- Middle ring of a control head that an operator touches and reads on a lifting device. It joins an upper and a lower shell, 52 mm apart, and carries the display and two buttons.
- Upper shell at the joint: 148 × 128 mm with 28 mm corners, and a lip 2.5 mm deep, set in 1.5 mm.
- Lower shell at the joint: 154.4 × 134.4 mm with 31 mm corners, and a lip 2.5 mm high, 151.5 × 131.5 mm.
- All three are clamped by screws that pass inside the ring.
- On one short side, at mid-height: a display body of 36 × 20 mm, and a 12 mm threaded button 29 mm to each side of its centre. They need a flat face.
- For service it slides down over an 82 mm flange.
- Knocks, oily hands. 200 a year, in a visible place.

What people touch and look at should fit and feel right, so I mould this in ABS although 200 a year is few for a tool. The shape keeps the tool simple: a plain ring with 3 mm walls and 1° of draft, drawn upward, and one slide that forms all three openings.

The outside is 158 × 138 mm at the bottom, a little proud of both shells, so the ring takes the knocks and small mismatches don't show. Its top edge is rounded 4 mm and turns inward as a narrow rim, which seats on the upper shell round its lip with 0.2 mm of room. The lower shell's lip goes inside the wall with 0.25 mm.

Corner radii of 33 mm leave 72 mm of flat face on the short side. The button holes, 12.4 mm, end just inside it, and 4.5 mm of wall remain between each and the display's opening.

CAD program (CadQuery, mm):

```python
"""Band."""

import math
import cadquery as cq


def tan(degrees):
    return math.tan(math.radians(degrees))


HEAD_WAIST = (-64, 84, 64, 28)
HEAD_BAND = (-69, 89, 69, 33)
BAND_TOP = -50
BAND_BOTTOM = -102
SHELL_WALL = 3
SHELL_DRAFT = 1
DISPLAY, BUTTON_Y = (36, 20), 29


def head_outline(row, z, inset=0):
    back, front, half, corner = row
    sketch = (
        cq.Sketch()
        .push([((back + front) / 2, 0)])
        .rect(front - back - 2 * inset, 2 * (half - inset))
        .reset()
        .vertices()
        .fillet(corner - inset)
        .reset()
    )
    return sketch.moved(cq.Location((0, 0, z)))


PANEL_Z = (BAND_TOP + BAND_BOTTOM) / 2


def band_shape(inset=0):
    top = BAND_TOP - inset * 0.85
    return (
        cq.Workplane("XY")
        .placeSketch(
            head_outline(HEAD_BAND, BAND_BOTTOM, inset),
            head_outline(HEAD_BAND, top, inset + (top - BAND_BOTTOM) * tan(SHELL_DRAFT)),
        )
        .loft(ruled=True)
        .faces(">Z")
        .edges()
        .fillet(4 - inset)
    )


def panel_openings():
    """For the display and the two buttons, along x."""
    return (
        cq.Workplane("YZ", origin=(HEAD_BAND[1] - 5, 0, PANEL_Z))
        .rect(DISPLAY[0] + 0.6, DISPLAY[1] + 0.6)
        .extrude(10)
        .edges("|X")
        .fillet(0.5)
        .pushPoints([(-BUTTON_Y, 0), (BUTTON_Y, 0)])
        .circle(12.4 / 2)
        .extrude(10)
    )


waist_opening = (
    cq.Workplane("XY")
    .placeSketch(head_outline(HEAD_WAIST, BAND_TOP, SHELL_WALL / 2 - 0.2))
    .extrude(-SHELL_WALL)
)

band = (
    band_shape()
    .cut(band_shape(SHELL_WALL))
    .cut(waist_opening)
    .cut(panel_openings())
)

result = band
```
